This is a robot's left lower leg, from knee to wheel; five a year. Datum: wheel axis; X to the knee, y forward, z outward from the leg's middle.

- Knee pin at X 202, between thigh faces at z ±35; link pin at X 256, through a link eye of radius 12 and 36 wide over its bearings. Both turn with this part, in 10 mm bushes.
- A torsion spring, 35 across and 25 long, sits round the knee at z −4. Its 3 mm wire leg runs 36 toward the wheel at y −16, z 7; the other leaves toward the thigh.
- A motor plate, 78 across, seats at z 39: five M3 screws on a 66 circle from 36°, two 3 mm dowels at ±72°.
- The motor driver behind it is 56 across and reaches in to z 26.
- The tyre, 152 across, starts at z 40.
- Leads enter by the knee at y 20, z 15, and must stay reachable.
- The wheel pushes up with 110 N at z 56.

The leg has to hold a spring, a driver and its leads, so it is a hollow box. Powder printing in PA12 makes it in one piece, with walls of about 2 to 3 mm and large openings for the powder to leave.

The head is 60 mm wide and splits into two 8 mm ears, so the link pin is held on both sides of the link. The spring sits between them. One hole takes its short leg, and a notch lets the long one out.

At the wheel a round housing of 78 matches the motor plate. Its screw holes are reamed for metal sleeves, so that nylon isn't clamped. One dowel hole is 3.0 and centres the plate; the other is 3.2 and only clocks it, so any plate fits.

The inner face slopes from head to housing. It has a long opening with a ledge and lips for a snap-in cover, which makes the leads reachable. A tie round a neck by the knee takes their pull.

The part in CadQuery (millimetres):

```python
"""Shank left.

X and Y start at the wheel axis. Z starts at the robot's middle, so the leg's middle is at Z 103.
"""

import math
import cadquery as cq

CENTRE = (0, 0)
THIGH_L, SHANK_L, LEVER_L, LINK_L = 204, 202, 54, 209
THIGH_ANGLE = -34
PIVOT = (65, 75)
LEG_MID = 103
BUNDLE_R, NECK_R, TIE_REACH, TIE_W, TIE_T = 4.8, 2.5, 10, 2.5, 1
KNEE_TIE = (183.4, 20.3, 118)
KNEE_TIE_WAY = 198
BUSH_D = 10
SCREW_SLEEVES, SLEEVE_COLLAR_T, COLLAR_PLAY = {"Thigh sleeve": (4.3, 6, 7.6), "Ankle sleeve": (3.2, 5, 6.4)}, 1, 0.4
CHEEK_GAP = 2
CHEEK_BOSS_T = 17.5
THIGH_SEAT = CHEEK_BOSS_T - 4
ANKLE_R, ANKLE_IN, ANKLE_OUT, ANKLE_WALL, ANKLE_PCD, WINDOW_D = 39, 121, 142, 3, 66, 40
ANKLE_SEAT, ANKLE_DOWEL, ANKLE_DOWEL_L, ANKLE_DOWEL_WAYS = ANKLE_IN + 4, 3, 8, (72, -72)
ANKLE_DOWEL_HOLES = (ANKLE_DOWEL, ANKLE_DOWEL + 0.2)  # in the shank: the first dowel fits, and the second only clocks the plate
STRIP_HOOK, CAP_HOOK = (8, 0.55, 0.9, 7), (5.4, 0.45, 0.8, 5)
HEAD_R, HEAD_W, EAR_R, EAR_T, NOSE_L, SPRING_ROOM_R = 30, 60, 15, 8, 4, 22
HEAD_IN, HEAD_OUT = LEG_MID - HEAD_W / 2, LEG_MID + HEAD_W / 2
NECK_W, SLOPE, SHANK_WALL = 46, (22, 180), 2
SCOOP, SCOOP_ROWS = [(58, 125, 7), (157, 107, 22)], [(-0.5, 0.3), (1.8, -2), (3, -5.5)]
STRIP_ENDS, STRIP_W, STRIP_T = (38, 174), (27, 40), 1.6
STRIP_LEDGE = 2.5
STRIP_HOOKS = (45, 135)
MOUNT_T = 3
SPRING_WIRE = 3
SPRING_R = 16
SPRING_TURNS = 6
SPRING_PITCH = 3.4
ARBOR_D, SPRING_MID = 25, LEG_MID - 4


def polar(r, angle, at=CENTRE):
    return at[0] + r * math.cos(math.radians(angle)), at[1] + r * math.sin(math.radians(angle))


def heading(a, b):
    return math.degrees(math.atan2(b[1] - a[1], b[0] - a[0]))


def circle_of(pcd, count, start=0, at=CENTRE):
    return [polar(pcd / 2, start + 360 * k / count, at) for k in range(count)]


def leg(hip):
    """Knee, link pin and the shank's angle with the hip turned by so many degrees; measured from the hip axis, X backward and Y up."""
    knee = polar(THIGH_L, THIGH_ANGLE + hip)
    span = math.dist(knee, PIVOT)
    angle = heading(knee, PIVOT) - math.degrees(math.acos((LEVER_L ** 2 + span ** 2 - LINK_L ** 2) / (2 * LEVER_L * span)))
    return knee, polar(LEVER_L, angle, knee), angle


KNEE, LINK_PIN, SHANK_ANGLE = leg(0)
KNEE_BEND = 180 + THIGH_ANGLE - SHANK_ANGLE
SPRING_L = SPRING_PITCH * (SPRING_TURNS + KNEE_BEND / 360)
ANKLE_SCREWS, ANKLE_DOWELS = circle_of(ANKLE_PCD, 5, 36), [polar(ANKLE_PCD / 2, way) for way in ANKLE_DOWEL_WAYS]
SLEEVE_L = {"Thigh sleeve": THIGH_SEAT + CHEEK_GAP, "Ankle sleeve": ANKLE_OUT - ANKLE_SEAT}


def cord(circles, grow=0.0):
    """For each circle (x, y, r) that a cord passes, anticlockwise: start, middle and end of its arc, and its radius; a negative r presses it in from outside."""
    ring = [((x, y), r + grow) for x, y, r in circles]
    normals = [heading(a, b) - math.degrees(math.acos((p - q) / math.dist(a, b))) for (a, p), (b, q) in zip(ring, ring[1:] + ring[:1])]
    return [[polar(r, before + part * ((after - before) % 360 - 360 * (r < 0)), at) for part in (0, 0.5, 1)] + [r] for (at, r), before, after in zip(ring, normals[-1:] + normals, normals)]


def wrap(circles, z=0.0, grow=0.0, plane="XY"):
    """The outline that a cord takes round circles."""
    arcs = cord(circles, grow)
    outline = cq.Workplane(plane).workplane(offset=z).moveTo(*arcs[0][0])
    for arc, following in zip(arcs, arcs[1:] + arcs[:1]):
        outline = outline.threePointArc(arc[1], arc[2]).lineTo(*following[0])
    return outline.close()


def rods(places, d, z0, z1, plane="XY"):
    """Round bosses, or holes, from z0 to z1."""
    return cq.Workplane(plane).workplane(offset=min(z0, z1)).pushPoints(places).circle(d / 2).extrude(abs(z1 - z0))


def cone(place, d0, d1, z0, z1):
    return cq.Workplane(obj=cq.Solid.makeCone(d0 / 2, d1 / 2, abs(z1 - z0), cq.Vector(*place, z0), cq.Vector(0, 0, z1 - z0)))


def block(x0, x1, y0, y1, z0, z1):
    return cq.Workplane(origin=(x0, y0, z0)).box(x1 - x0, y1 - y0, z1 - z0, centered=False)


def lead_in(place, d, face, back, size=0.5):
    return cone(place, d + 2 * size, d, face, face + math.copysign(size, back - face))


def dowel_hole(place, face, depth, d):
    """Blind reamed hole; depth runs along Z from the face, and the drill goes further."""
    way = math.copysign(1, depth)
    return (
        rods([place], d, face, face + depth + way * 0.5)
        .union(rods([place], d - 0.2, face, face + depth + way))
        .union(cone(place, d - 0.2, 0, face + depth + way, face + depth + way * (1 + 0.18 * d)))
        .union(lead_in(place, d, face, face + depth, 0.3))
    )


def sleeve_holes(name, places, seat, way, sink):
    """Reamed holes for screw sleeves, which run from the screws' seat along Z; the heads are sunk."""
    _, hole, collar = SCREW_SLEEVES[name]
    return rods(places, hole, seat, seat + way * SLEEVE_L[name]).union(
        rods(places, collar + COLLAR_PLAY, seat - way * sink, seat + way * SLEEVE_COLLAR_T)
    )


def ahead(x):
    """A plane across the leg at x that faces the knee; on it, places are (outward, backward)."""
    return cq.Plane((x, 0, 0), (0, 0, 1), (1, 0, 0))


def shank_face():
    """The shank's slanted inner face: X runs up it from the foot of the slope, Z points into the shank."""
    slant = math.atan2(ANKLE_IN - HEAD_IN, SLOPE[1] - SLOPE[0])
    return cq.Plane((SLOPE[0], 0, ANKLE_IN), (math.cos(slant), 0, -math.sin(slant)), (math.sin(slant), 0, math.cos(slant)))


def strip_outline(z=0.0, grow=0.0):
    """The strip's outline on the shank's slanted face, or z deeper."""
    low, high = [(x - SLOPE[0]) / shank_face().xDir.x for x in STRIP_ENDS]
    r, w = STRIP_W[0] / 2 + grow, STRIP_W[1] / 2 + grow
    return wrap([(low + STRIP_W[0] / 2, 0, r), (high + grow - 2, 2 - w, 2), (high + grow - 2, w - 2, 2)], z, plane=shank_face())


def scoop(wall=0.0):
    """The dish in the shank's front face, or the wall behind it."""
    rise = (HEAD_R - NECK_W / 2 + 1) / SHANK_L
    front = cq.Plane((0, NECK_W / 2 - 1, 0), (1, rise, 0), (rise, -1, 0))
    return cq.Solid.makeLoft([wrap(SCOOP, depth + wall, grow + wall / 2, front).val() for depth, grow in SCOOP_ROWS])


def shank_side(wall):
    """The shank as seen from the front, less a wall."""
    return (
        cq.Workplane("XZ", origin=(0, 50, 0))
        .polyline([(-50, ANKLE_IN + wall), (SLOPE[0] + wall, ANKLE_IN + wall), (SLOPE[1] + wall, HEAD_IN + wall), (280, HEAD_IN + wall),
                   (280, HEAD_OUT - wall), (SLOPE[1], HEAD_OUT - wall), (ANKLE_R + 2, ANKLE_OUT - wall), (-50, ANKLE_OUT - wall)])
        .close()
        .extrude(100)
        .edges("|Y")
        .filter(lambda e: 0 < e.Center().x < SHANK_L and e.Center().z < ANKLE_IN + 5)
        .fillet(25)
    )


def make_room():
    """The hollow in the shank."""
    room = (
        wrap([(0, 0, NECK_W / 2 - 1), (SHANK_L, 0, HEAD_R)], HEAD_IN, -SHANK_WALL - 1)
        .extrude(ANKLE_OUT - HEAD_IN)
        .intersect(shank_side(SHANK_WALL + 0.6))
        .cut(block(SHANK_L - HEAD_R + 2, 300, -50, 50, 0, 150))
        .union(rods([CENTRE], 2 * (ANKLE_R - ANKLE_WALL), ANKLE_IN + ANKLE_WALL, ANKLE_OUT))
    )
    for x, y in ANKLE_SCREWS:
        room = room.cut(wrap([(x, y, 4), (x * 1.15, y * 1.15, 4)], HEAD_IN).extrude(ANKLE_OUT - HEAD_IN))
    room = room.cut(rods(ANKLE_SCREWS, 10, HEAD_IN, ANKLE_SEAT + 3))
    for x, y in ANKLE_DOWELS:
        room = room.cut(wrap([(x, y, 3.5), (x * 1.15, y * 1.15, 3.5)], ANKLE_OUT).extrude(-ANKLE_DOWEL_L - 1))
    room = room.cut(rods([CENTRE], WINDOW_D + 2, HEAD_IN, ANKLE_IN + CAP_HOOK[0])).cut(scoop(SHANK_WALL))
    # Lips for the strip's hooks
    hooks = cq.Workplane(shank_face()).pushPoints([(x, 0) for x in STRIP_HOOKS]).rect(STRIP_HOOK[3] + 4, 60).extrude(STRIP_HOOK[0])
    return room.cut(strip_outline(grow=-0.9).extrude(STRIP_HOOK[0]).intersect(hooks))


def make_shank_left():
    knee, pin = (SHANK_L, 0), (SHANK_L + LEVER_L, 0)
    fork = (HEAD_IN + EAR_T, HEAD_OUT - EAR_T)
    outline = (
        cq.Sketch()
        .face(wrap([(0, 0, NECK_W / 2 - 1), (*knee, HEAD_R), (*pin, EAR_R), (*knee, HEAD_R)]).val())
        .circle(ANKLE_R)
        .clean()
        .vertices(cq.selectors.BoxSelector((20, -ANKLE_R, -1), (ANKLE_R, ANKLE_R, 1)))
        .fillet(25)
    )
    shank = (
        cq.Workplane(origin=(0, 0, HEAD_IN))
        .placeSketch(outline)
        .extrude(ANKLE_OUT - HEAD_IN)
        .intersect(shank_side(0))
    )
    shank = (
        shank.faces()
        .filter(lambda f: f.normalAt().z < -0.9 or f.normalAt().z > 0.9 and f.Center().z < ANKLE_OUT - 1)
        .edges()
        .filter(lambda e: abs(e.Center().y) > 1 or e.geomType() != "LINE")
        .fillet(2.5)
    )
    shank = (
        shank.cut(scoop())
        .cut(make_room())
        .cut(strip_outline(-STRIP_T, 0.2).extrude(2 * STRIP_T))
        .cut(strip_outline(-STRIP_HOOK[0] - 0.1, -STRIP_LEDGE).extrude(2 * (STRIP_HOOK[0] + 0.1)))
        .cut(rods([CENTRE], WINDOW_D - 3, ANKLE_IN - 2, ANKLE_IN + CAP_HOOK[0]))
        .cut(rods([CENTRE], WINDOW_D, ANKLE_IN - 2, ANKLE_IN + 1.2))
        .cut(sleeve_holes("Ankle sleeve", ANKLE_SCREWS, ANKLE_SEAT, 1, 14))
    )
    for place, d in zip(ANKLE_DOWELS, ANKLE_DOWEL_HOLES):
        shank = shank.cut(dowel_hole(place, ANKLE_OUT, MOUNT_T - ANKLE_DOWEL_L - 0.5, d))
    # The spring's room opens between the ears
    shank = shank.cut(wrap([(*knee, SPRING_ROOM_R), (*pin, SPRING_ROOM_R)], fork[0]).extrude(fork[1] - fork[0]))
    shank = shank.cut(block(SHANK_L + 10, 300, -50, 50, *fork))
    for face, way in zip(fork, (1, -1)):
        shank = (
            shank.cut(rods([knee], 2 * SPRING_ROOM_R - 2, face, face - way * EAR_T / 2))
            .union(rods([knee], ARBOR_D - 5, face - way * EAR_T / 2, face + way * NOSE_L))
            .cut(lead_in(pin, BUSH_D, face, face - way, 0.3))
        )
    shank = shank.cut(rods([knee, pin], BUSH_D, HEAD_IN, HEAD_OUT))
    for face in (HEAD_IN, HEAD_OUT):
        shank = shank.cut(lead_in(knee, BUSH_D, face, LEG_MID, 0.3))
    # One notch for the spring's long leg and one for the cables, which go on through a tunnel
    for z, x, width in ((SPRING_MID - SPRING_L / 2, SHANK_L - 13, 8), (KNEE_TIE[2], KNEE_TIE[0], 10)):
        shank = shank.cut(block(x, SHANK_L + 12, 11, 40, z - width / 2, z + width / 2))
    shank = shank.cut(block(SHANK_L - 32, SHANK_L - 10, 13, 24, KNEE_TIE[2] - 5, KNEE_TIE[2] + 5))
    # The cable tie goes down a slot and round a neck
    bundle = (KNEE_TIE[2], -KNEE_TIE[1])
    neck = polar(TIE_REACH, KNEE_TIE_WAY, bundle)
    slot = (
        wrap([(*neck, NECK_R), (neck[0], -40, NECK_R), (bundle[0], -40, BUNDLE_R), (*bundle, BUNDLE_R)], 0, TIE_T + 0.6, ahead(KNEE_TIE[0] - 0.4))
        .moveTo(*neck)
        .circle(NECK_R)
        .extrude(TIE_W + 0.8)
    )
    return shank.cut(slot).cut(
        rods([(SPRING_MID + SPRING_L / 2, SPRING_R)], SPRING_WIRE + 0.4, SHANK_L - 32, SHANK_L - 5, ahead(0))
    )


result = make_shank_left()
```
